Our cleaning racks hold sheet metal upright while it soaks in alkaline cleaner at up to 50 °C. Design the clip that grips the sheet's edge. Each rack has an upright 6 mm stainless rod carrying four clips, 50 mm apart in height; with two racks to a bench, that is 160 clips a year. The clip sits against the rod's side, and the middle plane of the sheet passes through the rod's axis. Sheets are 0.8 to 3.2 mm thick. The operator pushes them in edgeways with one gloved hand, and they must not float or shake loose when the rack is lifted. Touch as little of the surface as possible, so that the cleaner reaches it. Aim for a grip of 10 to 30 N.

Two wire legs touch the sheet's faces at one point each, and one bent wire can be both legs and the spring. I use 2.5 mm stainless spring wire, about 133 mm long, formed on the wire bender.

The back is straight where it crosses the rod. From there the legs lean inwards and come together 35.5 mm out, then flare to a mouth of about 10 mm that guides the sheet in. All bends have a 5 mm centreline radius, two wire diameters. Each leg is bent one degree past its resting place, so the pair presses together when empty and still grips thin sheet.

I estimate 11 N on 0.8 mm sheet and 25 N on 3.2 mm, to be tested. At 25 N the back sees 25 × 35.5 / 1.53 = 580 MPa, which needs spring temper. A quick resistance weld to the rod softens little of it, but that spot is the one to test.

The part in build123d (millimetres):

```python
"""Rack fork."""

from collections import namedtuple
from build123d import *

Form = namedtuple("Form", "d radius path")
FORK = Form(2.5, 5, (9.5, 115, 29, -45, 14))


def wire_path(form):
    """Starts along x and bends toward y."""
    with BuildLine() as path:
        run = Line((0, 0), (form.path[0], 0))
        for angle, feed in zip(form.path[1::2], form.path[2::2]):
            arc = JernArc(run @ 1, run % 1, form.radius, angle)
            run = Line(arc @ 1, arc @ 1 + (arc % 1) * feed)
    return path.wire()


def bent(form):
    path = wire_path(form)
    with BuildPart() as p:
        with BuildSketch(Plane.YZ):
            Circle(form.d / 2)
        sweep(path=path)
    return p.part


with BuildPart() as p:
    add(bent(FORK))
    mirror(about=Plane.YZ)

result = p.part
```
